For 300 sprayers a year, a rubber block 124 × 37 mm has to be squeezed evenly against a wall so that it closes on eight hoses: six of 8 mm, spaced 12 mm, and two of 12 mm, 44 mm either side of the block's centre. Six M4 button-head screws, 2.2 mm high, at 0 and 55 mm to each side and 12 mm above and below the row, pull down on spacers that end 7 mm from the wall. A chain link's end stands 13 mm from the wall, the box's sides are 65 mm from the centre, its back is 22 mm below the row, and dirty release agent runs over everything.

What presses the rubber must be stiff, thin and rustproof: a flat plate of stainless 304. Only 6 mm remain between the spacers and the chain link, and the screw heads need 2.2 of them, so 3 mm plate leaves 0.8 mm clear. It has the rubber's own outline, 124 × 37 mm with 4 mm corners, so no rubber is left unpressed. That also keeps it 3 mm off the box's sides and 3.5 mm off its back, where liquid has to run past. Hose holes are 8.6 and 12.6 mm, which lets the hoses slip through while the rubber grips them; the screws have 4.5 mm holes. It is laser-cut, then tumbled to take the sharp edge off wherever a hose can rub.

CAD program (CadQuery, mm):

```python
"""Gland plate."""

import cadquery as cq

SIDES = (-1, 1)
CLEAR = {3: 3.4, 4: 4.5, 5: 5.5, 6: 6.6, 8: 9, 10: 11, 12: 13.5, 16: 17.5}
AIR_X = 44
HOSE_D = 8
AIR_HOSE_D = 12
HOSE_LANES, AIR_LANES = [12 * (k - 2.5) for k in range(6)], [s * AIR_X for s in SIDES]  # the hoses lie side by side in the chain
HOSE_PLAY = 0.6
HOSE_SEAL = (124, 37)
GLAND_PLATE_T = 3
GLAND_SCREWS = [(x, s * 12) for x in (-55, 0, 55) for s in SIDES]
FOAM_R = 4

result = (
    cq.Workplane("XY")
    .rect(*HOSE_SEAL)
    .extrude(GLAND_PLATE_T)
    .edges("|Z")
    .fillet(FOAM_R)
    .faces(">Z")
    .workplane(origin=(0, 0, GLAND_PLATE_T))
    .pushPoints(GLAND_SCREWS)
    .hole(CLEAR[4])
    .pushPoints([(x, 0) for x in HOSE_LANES])
    .hole(HOSE_D + HOSE_PLAY)
    .pushPoints([(x, 0) for x in AIR_LANES])
    .hole(AIR_HOSE_D + HOSE_PLAY)
)
```
